The sensors in a mine detector's head are glued to its floor, which must come off for service. This part is what the floor is fastened to.

- It sits inside the head's ABS shell, against a wall that measures 317.2 across at the upper end and widens to 317.9 six millimetres lower.
- The floor, 4 thick, lies against its underside and has eight 4.5 holes on a 306 circle. Its nylon M4 screws are 10 long.
- A search coil 290 across comes up through it with the floor.
- Floor and sensors weigh 1.3 kg; allow ten times that in a knock.
- No metal: the coil is only millimetres away.

One is needed a year.

A metal insert or nut would disturb the coil, so the ring carries its own threads and is made of the same ABS as the shell, which glues well to itself.

It is a flat ring milled from sheet, 317 outside and 296 inside. It must not be cut by laser: ABS melts at the edges and gives off hydrogen cyanide. The outside leaves 0.1 to 0.4 mm for glue against the tapering wall. The inside lets the coil through with 3 mm a side, so floor and sensors drop out in one piece.

The thickness is 6: a 10 mm screw passes the 4 mm floor and fills the whole thread. The eight M4 threads are drilled in a jig and keep at least 3 mm of plastic to either edge.

A knock of ten times the weight is 130 N. Spread over the glued rim, π × 317 × 6 mm, that is about 0.02 MPa, which is very little for a glued joint.

The model, in FreeCAD:

```python
"""Head ring. The ledge in the shell's rim, to which the floor is screwed."""

import math
import FreeCAD as App
import Part
from FreeCAD import Vector

HEAD_RING = (317, 296, 6)
FLOOR_PCD = 306
FLOOR_SCREWS = 8
Z = Vector(0, 0, 1)


def ring(d, count, z=0, first=0):
    """Points on a bolt circle about z."""
    angles = [math.radians(first + 360 * k / count) for k in range(count)]
    return [Vector(d / 2 * math.cos(a), d / 2 * math.sin(a), z) for a in angles]


def drill(shape, spots, way, d, depth):
    return shape.cut([Part.makeCylinder(d / 2, depth, p, way) for p in spots])


outside, inside, t = HEAD_RING
ledge = Part.makeCylinder(outside / 2, t)
ledge = drill(ledge, [Vector(0, 0, 0)], Z, inside, t)
ledge = drill(ledge, ring(FLOOR_PCD, FLOOR_SCREWS), Z, 4, t)

result = ledge
Part.show(result)
```
